The top opening of a gearbox needs a closure that a fitter can take off to look at the gears.

- Joint face on the housing: 151 x 86 mm, flat, with a 0.5 mm gasket. Its sealing band is 4 mm wide along the long edges and 10 mm along the short ones, wider round the threads.
- M6 threads, measured from the middle of that face: (±69, 34), (±69, −34), (±20, 34) and (0, −34).
- The gears stay below the joint face.
- Height: the neighbouring cover stands 21 mm above the joint, and the lid shouldn't rise above it.
- A 70 x 30 mm nameplate is glued on top and needs a flat place.
- Load: up to 0.2 bar from warm air, and splashed gear oil at about 80 °C.
- 5,000 a year.

A flat plate would seal only if it were thick, because the screws are up to 69 mm apart. I make the lid a dish, 10.5 mm high with a 3.5 mm wall, which is stiff for little metal. The long sides are 5.5 mm thick, and thin to about 2 mm beside the screw wells. At 0.2 bar the air lifts it with only about 0.02 x 131 x 78 = 200 N, so the gasket's clamping matters more than the pressure.

It is die cast in A380. The dish is open below and the screw wells open above, so a plain two-part die forms it without slides. The two short sides slope at 45 degrees.

Each M6 screw sits in a 13 mm well on 4 mm of metal, which carries the clamping force straight down to the joint; the walls round the wells tie it to the dish. The four corner wells run out through the sloped ends. There a 10.5 mm button head overhangs its seat by 0.75 mm, and still bears on about 95% of its ring. After casting, only the joint face is milled and seven 6.6 mm holes are drilled. The middle of the top stays flat for the nameplate.

CAD program (CadQuery, mm):

```python
"""Lid."""

from math import radians, sqrt, tan
import cadquery as cq


def both_sides(half):
    """A closed outline from its right half."""
    return [*half, *((-x, y) for x, y in reversed(half))]


LID_SCREW_CLEAR = 6.6
STOCK = 0.5
DRAFT = 1
POCKET_DRAFT = 3
FRONT_AT = 34
BOX_END = 121
BOX_HALF = 75.5
LID_ROWS = (43, 111)
LID_MIDDLES = [*((x, LID_ROWS[0]) for x in (-20, 20)), (0, LID_ROWS[1])]
LID_SCREWS = [*((x, z) for x in (-69, 69) for z in LID_ROWS), *LID_MIDDLES]
LID_HEIGHT, LID_LIP, LID_SEAT, LID_RECESS_D = 10.5, 2, 4, 13
LID_WALL, LID_LAND = 3.5, 5.5
LID_LENGTH, LID_MIDDLE = BOX_END - FRONT_AT - 1, (BOX_END + FRONT_AT - 1) / 2


def turned(points):
    """The solid of an (r, z) outline about z."""
    return cq.Workplane("XZ").polyline(points).close().revolve(360, (0, 0, 0), (0, 1, 0))


def cone(d, z0, z1, angle=DRAFT):
    """A cast boss or core pin, d across at z0, that narrows toward z1."""
    return turned([(0, z0), (d / 2, z0), (d / 2 - abs(z1 - z0) * tan(radians(angle)), z1), (0, z1)])


LID_HOLES = [(x, LID_MIDDLE - z) for x, z in LID_SCREWS]


def at_holes(body):
    """A copy of the body at each screw."""
    solid = body.val()
    return cq.Workplane("XY").pushPoints(LID_HOLES).eachpoint(lambda loc: solid.moved(loc))


def lid_body(inset, wall):
    """The lid's outside, or the room under it; the short sides slope at 45 degrees."""
    eaves = BOX_HALF + LID_LIP + 1 - wall * sqrt(2)
    outline = (
        cq.Sketch()
        .rect(2 * (BOX_HALF - inset), LID_LENGTH - 2 * inset)
        .vertices()
        .fillet(4)
    )
    slopes = (
        cq.Workplane("XZ")
        .polyline(both_sides([(eaves, -1), (eaves - LID_HEIGHT - 2, LID_HEIGHT + 1)]))
        .close()
        .extrude(LID_LENGTH, both=True)
    )
    return (
        cq.Workplane("XY", origin=(0, 0, -STOCK))
        .placeSketch(outline)
        .extrude(LID_HEIGHT + STOCK - wall, taper=POCKET_DRAFT)
        .faces(">Z")
        .edges()
        .fillet(1.5)
        .intersect(slopes)
    )


def lid_casting():
    bosses = at_holes(cone(LID_RECESS_D + 2 * LID_WALL + 1, LID_HEIGHT, -STOCK, POCKET_DRAFT))
    room = lid_body(LID_LAND, LID_WALL).cut(bosses)
    recesses = at_holes(cone(LID_RECESS_D, LID_HEIGHT, LID_SEAT, 5))
    return lid_body(0, 0).cut(room).cut(recesses)


above = cq.Workplane("XY").box(
    4 * BOX_HALF, 2 * LID_LENGTH, 2 * LID_HEIGHT, centered=(True, True, False)
)
holes = (
    cq.Workplane("XY", origin=(0, 0, -1))
    .pushPoints(LID_HOLES)
    .circle(LID_SCREW_CLEAR / 2)
    .extrude(LID_HEIGHT + 2)
)

result = lid_casting().intersect(above).cut(holes)
```
